Parts trays enter a machine on a flat steel slide, 350 mm wide, 2 mm thick and 673 mm long, that is pulled out by hand over a table 560 mm long. Each long edge needs a guide that keeps the slide straight and stops it tipping. Slide and tray weigh 4 kg; with only 100 mm still held, the inner end lifts with about 46 N at each guide. A moving tool passes overhead, so the guide must stay below the parts, which reach 16 mm above the table. Trays change many times a day in a clean hall, and 80 guides are needed each year.

The slide needs a side wall and something above its edge, and one rebated bar gives both. I mill it from 6061, 22 x 10 mm and as long as the table, and hard anodise it because steel rubs on it at every change.

The rebate is 2.5 mm high, which leaves 0.5 mm over the slide. The side wall also stands 0.5 mm off, so the slide neither binds nor wanders far. The lip reaches 8 mm inward and still covers 7.5 mm of the slide's edge. It is 7.5 mm thick, and 46 N hardly stresses it.

Three M4 screws, 250 mm apart, go down through the 14 mm wide base into the table. The top lies 10 mm above the table, 6 mm below the parts. The section and the hole row are symmetrical end to end, so one piece, turned round, fits either side.

The part in build123d (millimetres):

```python
"""Tray guide. Along x about the line of its screws; the slide's edge runs in the rebate toward -y."""

from build123d import *

STOUT = 2
CLEAR = {3: 3.4, 4: 4.5, 5: 5.5, 6: 6.6, 8: 9, 10: 11}  # ISO 273 medium
WAYS = {"+X": (1, 0, 0), "-X": (-1, 0, 0), "+Y": (0, 1, 0), "-Y": (0, -1, 0), "+Z": (0, 0, 1), "-Z": (0, 0, -1)}
CUT = Mode.SUBTRACT


def row(count, pitch, about=0):
    """Evenly spaced places about a middle."""
    return [about + (k - (count - 1) / 2) * pitch for k in range(count)]


def grid(xs, ys, zs):
    """Every spot that the given coordinates make."""
    xs, ys, zs = (v if isinstance(v, (list, tuple)) else [v] for v in (xs, ys, zs))
    return [(x, y, z) for x in xs for y in ys for z in zs]


def frame(origin, x, z):
    """A place whose own x and z point the named ways."""
    return Location(Plane(origin, x_dir=WAYS[x], z_dir=WAYS[z]))


def facing(spot, way):
    """A place on a face that looks the named way."""
    return frame(spot, "+Y" if way[1] == "X" else "+X", way)


TRAY_STAND_X = (-502, 58)
SLIDE_PLAY = 0.5
TRAY_GUIDE_W, TRAY_GUIDE_H, TRAY_GUIDE_LAP, TRAY_GUIDE_SCREWS = 22, 10, 8, row(3, 250)


def bore(way, spots, d, depth):
    with Locations(*[facing(spot, way) for spot in spots]):
        Cylinder(d / 2, depth, align=(Align.CENTER, Align.CENTER, Align.MAX), mode=CUT)


def outline(plane, corners):
    """A closed sketch; a corner (u, v, radius) is rounded."""
    with BuildSketch(plane) as sketch:
        with BuildLine():
            Polyline(*[corner[:2] for corner in corners], close=True)
        make_face()
        for u, v, radius in (corner for corner in corners if len(corner) == 3):
            fillet(sketch.vertices().sort_by_distance((u, v, 0))[0], radius)
    return sketch.sketch


half = (TRAY_GUIDE_W - TRAY_GUIDE_LAP) / 2
with BuildPart() as guide:
    extrude(outline(Plane.YZ, [(-half, 0), (half, 0), (half, TRAY_GUIDE_H), (half - TRAY_GUIDE_W, TRAY_GUIDE_H), (half - TRAY_GUIDE_W, STOUT + SLIDE_PLAY),
                               (-half, STOUT + SLIDE_PLAY)]), (TRAY_STAND_X[1] - TRAY_STAND_X[0]) / 2, both=True)
    bore("-Z", grid(TRAY_GUIDE_SCREWS, 0, 0), CLEAR[4], TRAY_GUIDE_H)

result = guide.part
```
